Small one: the piece between ball and spring in a valve's latch. All three sit in a 4.2 mm hole drilled radially towards the stem. Measure from the back of the 4 mm ball. A set screw closes the hole 6.4 mm behind that point, and the spring should work at 5.3 to 5.5 mm in between. The spring is 3.9 mm outside and 2.8 mm inside. Each switching moves the ball back 0.9 mm, with 11 to 16 N on it.

The hole is loaded from the side of the valve, so the fitter would like to handle seat and spring as one. Greased for life, 20,000 a year.

Without a seat the ball would sink about 0.6 mm into the 2.8 mm coil and spread its end turn. A flat disc prevents that.

The disc is 4.1 mm across, so it slides in the hole with 0.05 mm a side, and 1 mm thick, which leaves the spring 5.4 mm. A 2.6 mm pin stands 1.5 mm into the coil and keeps it central. With a dab of grease the two hold together and go in as one. The pin's end is chamfered to find the coil.

Free-cutting brass turns cleanly and slides well on greased aluminium or steel. The seat is turned with the ball's face outward and parted off at the pin, all in one chucking.

CAD program (FreeCAD, mm):

```python
"""Spring seat."""

import FreeCAD as App
import Part
from FreeCAD import Vector

EDGE = 0.3  # broken edges
SEAT_D, SEAT_H, SEAT_PIN_D, SEAT_PIN_H = 4.1, 1, 2.6, 1.5  # goes in with the spring, its pin stuck in the coil by grease

seat = Part.makeCylinder(SEAT_D / 2, SEAT_H)
pin = Part.makeCylinder(SEAT_PIN_D / 2, SEAT_H + SEAT_PIN_H)
seat = seat.fuse(pin).removeSplitter()
top = [e for e in seat.Edges if abs(e.CenterOfMass.z - (SEAT_H + SEAT_PIN_H)) < 1e-4]
seat = seat.makeChamfer(EDGE, top)

result = seat
Part.show(result)
```
